- Closes the underside of a robot's cast base, between the base and the stand it is bolted to.
- Datum: the base axis, x rearward.
- Base underside: corner feet reach 111 mm to the front and to each side, and 96 mm to the rear; a rear box 146 mm wide meets them in sharp inner corners at (96, ±73) and ends at x = 153. The opening is about 203 mm across and runs on into the box.
- M4 threads, 8 mm deep, at (−97, ±62), (−52, ±99), (52, ±99) and (143, ±64).
- M10 anchors pass through at (±80, ±93), and 6 mm dowels at (−99, ±80).
- The stand is flat, and nothing may stand proud of the plate's underside.
- The anchors clamp through it, against 420 N·m tilting and 333 N·m turning.
- It keeps out spray and dust, and comes off for service.
- 300 a year.

The base stands on this plate, so it must be flat, solid under the feet and flush below. A single sheet of S235, laser-cut and painted, does this.

It is 3 mm thick. The M4 countersinks, 9 mm wide at 90°, go 2.25 mm deep, so the heads sink in fully and a land remains under them.

The outline follows the base 0.5 mm inside its edge, 110.5 mm to the sides and 152.5 mm to the rear, so that no rim sticks out to catch or hold water. In the two inner corners between the rear feet and the box it turns on a 0.5 mm radius about the base's own corner, (96, ±73), which keeps the edge 0.5 mm inside there too. A 10 mm radius, centred at (105.5, ±83), would leave a ledge up to 2.7 mm wide outside the base, and one of 1.5 mm, centred at (97, ±74), would clear the corner by only 0.09 mm, which cutting and paint can use up. The plate lies under the feet up to that edge, and the anchors' clamping goes straight through as compression.

Anchor holes are 12 mm and dowel holes 7 mm, each 1 mm over the size in the base or of the pin. The base does the locating, not this plate. Liquid sealant on the upper face closes the joint.

The model, in CadQuery:

```python
"""Bottom plate."""

import math
import cadquery as cq

M4_CLEAR = 4.5
BOTTOM_PLATE = 3
ANCHOR_D = 11
ANCHORS = [(x, y) for x in (-80, 80) for y in (-93, 93)]
BOTTOM_SCREWS = [(-97, -62), (-97, 62), (-52, -99), (-52, 99), (52, -99), (52, 99), (143, -64), (143, 64)]
DOWELS, DOWEL_D = [(-99, -80), (-99, 80)], 6


def tangents(circles):
    """The arcs (start, middle, end) of an outline, anticlockwise."""
    normals, arcs = [], []
    for (x1, y1, r1), (x2, y2, r2) in zip(circles, circles[1:] + circles[:1]):
        normals.append(math.atan2(y2 - y1, x2 - x1) - math.acos((r1 - r2) / math.hypot(x2 - x1, y2 - y1)))
    for k, (x, y, r) in enumerate(circles):
        a, turn = normals[k - 1], (normals[k] - normals[k - 1]) % math.tau - math.tau * (r < 0)
        arcs.append([(x + r * math.cos(t), y + r * math.sin(t)) for t in (a, a + turn / 2, a + turn)])
    return arcs


def outline(circles):
    arcs = tangents(circles)
    profile = cq.Workplane("XY").moveTo(*arcs[-1][2])
    for start, middle, end in arcs:
        profile = profile.lineTo(*start).threePointArc(middle, end)
    return profile.close()


# 0.5 inside the base's edge; r < 0 is hollow, about the base's inner corners
BOTTOM = [(-89, -89, 21.5), (76, -91, 19.5), (96, -73, -0.5), (148, -68, 4.5), (148, 68, 4.5), (96, 73, -0.5), (76, 91, 19.5), (-89, 89, 21.5)]
COUNTERSINK = 9

plate = (
    outline(BOTTOM)
    .pushPoints(ANCHORS)
    .circle(ANCHOR_D / 2 + 0.5)
    .pushPoints(DOWELS)
    .circle(DOWEL_D / 2 + 0.5)
    .extrude(BOTTOM_PLATE)
    .faces("<Z")
    .workplane(origin=(0, 0, 0))
    .pushPoints([(x, -y) for x, y in BOTTOM_SCREWS])  # seen from below, y is turned over
    .cskHole(M4_CLEAR, COUNTERSINK, 90)
)

result = plate
```
